- Job: holds the connectors at which a robot arm's cables and air tubes part, inside its elbow housing. 300 a year.
- Datum: elbow axis at (0, 0), seen from the cover's side, mm.
- Fixing points: two M3 threads at (-55, 12) and (-55, -12).
- To hold: three power connectors, bodies 14 × 10; two signal connectors, 26 × 7; all snap into a 2 mm panel. Also two M16 air unions with nuts 19 across flats.
- Free for the cable bundle: a 40 mm circle round the axis.
- It goes in through an opening of 61 mm radius, past screw bosses of 8.5 mm radius at (±50, -32) and (±52, 34).
- A motor lies above: over y = 20 only the strip left of x = -25 is free, up to y = 30.
- Load: plugs pulled by hand, about 50 N. Dry, closed room.

The connectors decide the thickness: their barbs snap behind 2 mm. Both fixing points of the brief are on one side. On them alone a pull on a plug would bend the plate as a cantilever, so it has a third at its free end. Steel is three times as stiff as aluminium at the same thickness. The plate is flat with many openings, which suits laser cutting; zinc protects it.

The connectors lie in two rows below the axis, power at y = -30 and signals at y = -43, and the plate's upper edge there stays 21.5 mm from the axis. The unions stand at x = -38, 23 mm apart, because their nuts measure 21.9 across corners. Openings are 0.2 mm larger than the connector bodies.

A hollow of 10.5 mm radius at (-50, -32) passes the cover's boss with 2 mm. Ears of 3.7 mm radius round the M3 holes reach 60 mm from the axis, just inside the opening.

The third ear, with its M3 hole at (35, -44), is there for the pull on a plug. All that lies right of the left power opening is joined to the two left ears by two webs beside that opening: 1.35 mm wide at its lower left corner and 3.4 mm above it. Without the third ear, 50 N on the right signal plug would act 37.4 mm from the line through both webs; 1,870 N mm on a section modulus of 3.17 mm³ makes 590 MPa, and mild steel yields at 235. With it, even if the screws hold the plate only as hinges, the webs see 210 MPa at the most.

The third screw needs a thread that the brief doesn't give. The housing's designer is asked for a boss of 5 mm radius with an M3 thread at (35, -44), level with the other two. The housing is open to the arm's tube at that place, so the boss must stand on a cast arm from the side wall, 22 mm away. If the arm is 10 mm wide and 12 mm deep, 50 N puts only 5 MPa on it. The boss must be no bigger: it comes within 51.2 mm of the axis, and the motor's plate, of 50.5 mm radius, goes in past it. The housing has neither the boss nor its arm yet; until it has both, the third ear holds nothing, and the plate is too weak for the pull.

CAD program (CadQuery, mm):

```python
"""Elbow junction plate. It passes the bosses of the cover's screws, and leaves the middle free for the harness."""

import math
import cadquery as cq

LID_SCREWS = ((47, 103), (52, 34), (50, -32))
M3_CLEARANCE = 3.4


def polar(r, angle, centre=(0, 0)):
    return centre[0] + r * math.cos(math.radians(angle)), centre[1] + r * math.sin(math.radians(angle))


def looped(*circles):
    """An outline that runs anticlockwise round circles (x, y, radius); a negative radius is a hollow."""
    def tangent(a, b):
        way = math.atan2(b[1] - a[1], b[0] - a[0])
        return math.degrees(way - math.acos((a[2] - b[2]) / math.dist(a[:2], b[:2])))
    outline = cq.Workplane("XY")
    for k, c in enumerate(circles):
        first, last = tangent(circles[k - 1], c), tangent(c, circles[(k + 1) % len(circles)])
        sweep = (last - first) % 360 - 360 * (c[2] < 0)
        start, middle, end = [polar(c[2], first + sweep * f, c) for f in (0, 0.5, 1)]
        outline = outline.lineTo(*start) if k else outline.moveTo(*start)
        outline = outline.threePointArc(middle, end)
    return outline.close()


UNION = (16, 1)
JUNCTION_T = 2
POWER_BLOCK = (14, 10)
SIGNAL_BLOCK = (26, 7)
BLOCK_PLAY = 0.2
JUNCTIONS = {"J4": (-29, -30), "J5": (-11, -30), "J6": (7, -30), "encoders": (-17, -43), "signal": (13, -43)}
JUNCTION_UNIONS = ((-38, 14), (-38, -9))
ELBOW_JUNCTION_SCREWS = ((-55, 12), (-55, -12), (35, -44))  # the third holds the free end when a plug is pulled


def block_size(line):
    return POWER_BLOCK if line.startswith("J") else SIGNAL_BLOCK


ears, boss = [(*at, 3.7) for at in ELBOW_JUNCTION_SCREWS], (-LID_SCREWS[2][0], LID_SCREWS[2][1], -10.5)

plate = (
    looped(*ears[:2], boss, (-28, -44.5, 5.5), (24, -44.5, 5.5), ears[2], (12, -27, 5.5), (-22, -16.5, -5), (*JUNCTION_UNIONS[0], 11))
    .extrude(JUNCTION_T)
    .faces(">Z").workplane(origin=(0, 0, 0))
    .pushPoints(ELBOW_JUNCTION_SCREWS).hole(M3_CLEARANCE)
    .faces(">Z").workplane(origin=(0, 0, 0))
    .pushPoints(JUNCTION_UNIONS).hole(UNION[0] + 0.4)
)

for line, (x, y) in JUNCTIONS.items():
    length, width = block_size(line)
    window = cq.Workplane("XY").center(x, y).rect(length + BLOCK_PLAY, width + BLOCK_PLAY).extrude(JUNCTION_T)
    plate = plate.cut(window)

result = plate
```
